- Backbone of a padded bumper along one side of a 54 kg robot, whose side is 864 mm long.
- Datum: the board's rear lower corner, seen from the robot. The robot's side begins 14 mm ahead of it.
- Outside: two foam rolls, 63.5 mm thick, lie one above the other along the full side. Cloth is drawn round them and stapled to the board's back with 10 mm staples.
- Inside: a strip 62 mm high, at mid-height, bears on the frame. A rail backs it up to 46 mm above the datum; higher up only posts, braces and the brackets do.
- Two brackets hold the board, each with two 4.8 mm screws that enter its back by 13 mm. They sit 70 mm up, at 224, 258, 807 and 841 mm.
- Blow: 5.3 kN, perhaps on only 100 mm of length.
- One a year.

The board must hold staples and screws, spread a blow and be cheap to replace. Plywood does all three; its crossed plies resist splitting along a row of screws.

Two foam rolls make the height 127 mm. The length is 878 mm: the side's 864 mm, and the 14 mm by which the board begins behind it. At 866 mm it would still be longer than the side, but would leave the last 12 mm at the front bare. The designers of the foam, the cloth and the strip are asked to make each 12 mm longer at the front to match. At 19 mm thick the board swallows the 10 mm staples, and the four screws get 3.3 mm pilot holes 15 mm deep that do not break through to the foam.

Between the posts the board stands 81 mm above the rail. A 5.3 kN blow on 100 mm of length presses with 0.42 MPa. Without help from the strip, that bends the board to 0.42 x 81² / 2 / (19² / 6) = 23 MPa, which is near what plywood stands, so this is to be tested.

It is sawn to size and drilled in a jig.

The part in build123d (millimetres):

```python
"""Bumper board.

x runs forward from the rear end, +y faces the robot and z points up. The origin is at mid-thickness and mid-height, 63.5 above the datum.
"""

from collections import namedtuple
from math import radians, tan
from build123d import *

SIDES = (-1, 1)  # toward the rear, toward the front
BASE_TOP = 118
BUMPER_XS = (-446, 432)  # from 14 behind the robot's side to the side's front end
BUMPER_Z = 72
BUMPER_H = 127
PLYWOOD = 19
BUMPER_LENGTH = BUMPER_XS[1] - BUMPER_XS[0]
BUMPER_BRACKET_XS = (-205, 378)
BUMPER_SCREWS = 34
Bar = namedtuple("Bar", "shape w h wall length holes mitres", defaults=((), (0, 0)))
Drill = namedtuple("Drill", "face x d aside depth", defaults=(0, None))


def mouth(bar, hole):
    """The plane in which a hole begins; its z points out of the bar."""
    corner = bar.shape in ("angle", "channel")
    ys = (0, bar.w) if bar.shape == "angle" else (-bar.w / 2, bar.w / 2)
    zs = (0, bar.h) if corner else (-bar.h / 2, bar.h / 2)
    way = 1 if hole.face[0] == "+" else -1
    if hole.face[1] == "Y":
        return Plane((hole.x, ys[way > 0], hole.aside), z_dir=(0, way, 0))
    return Plane((hole.x, hole.aside, zs[way > 0]), z_dir=(0, 0, way))


BUMPER_SCREW_Z = BASE_TOP + 24
BUMPER_BOARD = Bar("rect", PLYWOOD, BUMPER_H, 0, BUMPER_LENGTH,
                   tuple(Drill("+Y", x + s * BUMPER_SCREWS / 2 - BUMPER_XS[0], 3.3, BUMPER_SCREW_Z - BUMPER_Z - BUMPER_H / 2, 15) for x in BUMPER_BRACKET_XS for s in SIDES))
bar = BUMPER_BOARD

w, h, wall, spare = bar.w, bar.h, bar.wall, 2 * bar.w
with BuildPart() as part:
    with BuildSketch(Plane.YZ.offset(-spare)):
        if bar.shape == "tube":
            Circle(w / 2)
            Circle(w / 2 - wall, mode=Mode.SUBTRACT)
        elif bar.shape == "angle":
            Polygon((0, 0), (w, 0), (w, wall), (wall, wall), (wall, h), (0, h), align=None)
        elif bar.shape == "channel":
            Rectangle(w, h, align=(Align.CENTER, Align.MIN))
            with Locations((0, wall)):
                Rectangle(w - 2 * wall, h, align=(Align.CENTER, Align.MIN), mode=Mode.SUBTRACT)
        else:
            Rectangle(w, h)
            if bar.shape == "box":
                Rectangle(w - 2 * wall, h - 2 * wall, mode=Mode.SUBTRACT)
    extrude(amount=bar.length + 2 * spare)
    for x, mitre, keep in zip((0, bar.length), bar.mitres, (Keep.TOP, Keep.BOTTOM)):
        split(bisect_by=Plane((x, 0, 0), z_dir=(1, -tan(radians(mitre)), 0)), keep=keep)
    for hole in bar.holes:
        with Locations(mouth(bar, hole)):
            Hole(hole.d / 2, hole.depth or w + h)

result = part.part
```
